- Shelf for folded clothes in a narrow wardrobe bay; the user moves it to other heights without tools.
- Datum: left wall's face, at the front line of the bay; x right, y back, mm.
- Walls at x 0 and 341; back panel at y 474.
- It rests on four steel pins, two in each wall, at y 37 and 437. Each is 4.8 across and stands out 8, with a collar 1 thick against the wall.
- Load 5 kg, spread; sag at most 3 mm.
- Clothes dragged forward must not pull it off the pins.
- The front edge is seen and handled. Heated bedroom.
- Three per wardrobe: 45,000 a year.

With only 341 mm to span, a thin board will do. In 12 mm MDF, 5 kg and the shelf's own weight bend it about 0.2 mm from wall to wall. Between the front and rear pins, 400 mm apart, it bends about 0.3 mm more, so the middle sinks about 0.5 mm, well under 3 mm.

It is 337.8 mm wide, which leaves 0.6 mm between each end and the pin's collar. It is 472.8 mm deep, 1.2 mm short of the back, so it lifts out without scraping.

Four round notches in the underside drop over the pins. They are 12 mm across, 3 mm deep and centred 3 mm in from the ends, so they run out through the edge and clear the pin's whole length. Dragged forward, the shelf moves about 2.5 mm and then catches. Lifting it 3 mm frees it. A flat-bottomed drill makes them with no routing, and 9 mm of board remains above.

The front edge is banded; the other three are left as sawn.

The model, in CadQuery:

```python
"""Loose shelf. x = 0 is its middle, 170.5 from the left wall's face; y = 0 is the bay's front line, z = 0 the underside."""

import cadquery as cq

WIDTH, DEPTH = 1103, 498
T = 15
BAND_T = 0.5  # thickness of the band on the sawn edges that are seen or handled
THIN = 3  # backs and drawer bottoms
OVERHANG = 1.5
INNER = WIDTH - 2 * (OVERHANG + T)
WALL = INNER / 2
REAR_Y = DEPTH - THIN
GAP, DOOR_GAP = 2.5, 3
FACE_Y = 4
INSIDE_Y = FACE_Y + T
DOOR_W = (INNER - 2 * GAP - 2 * DOOR_GAP) / 3
BUFFER_H = 2
INNER_Y = INSIDE_Y + BUFFER_H
DIVIDER_X = DOOR_W / 2 + GAP
BAY_W = WALL + DIVIDER_X
LOOSE_T, SHELF_PLAY = 12, 0.6
NOTCH_D, NOTCH_DEPTH, NOTCH_INSET = 12, 3, 3  # under a loose shelf, over each pin
ROW_INSET = 37
PIN_COLLAR = 1
PIN_Y = (INNER_Y + ROW_INSET, REAR_Y - ROW_INSET)
LOOSE_W = INNER - BAY_W - T - 2 * (PIN_COLLAR + SHELF_PLAY)
LOOSE_D = REAR_Y - INNER_Y - 2 * SHELF_PLAY

# A board, cut short of its finished size by its band.
board = (
    cq.Workplane("XY")
    .box(LOOSE_W, LOOSE_D - BAND_T, LOOSE_T, centered=(True, False, False))
    .translate((0, BAND_T, 0))
)

notches = (
    cq.Workplane("XY")
    .pushPoints([(h * (LOOSE_W / 2 - NOTCH_INSET), y - INNER_Y) for h in (1, -1) for y in PIN_Y])
    .circle(NOTCH_D / 2)
    .extrude(NOTCH_DEPTH)
)

result = board.cut(notches)
```
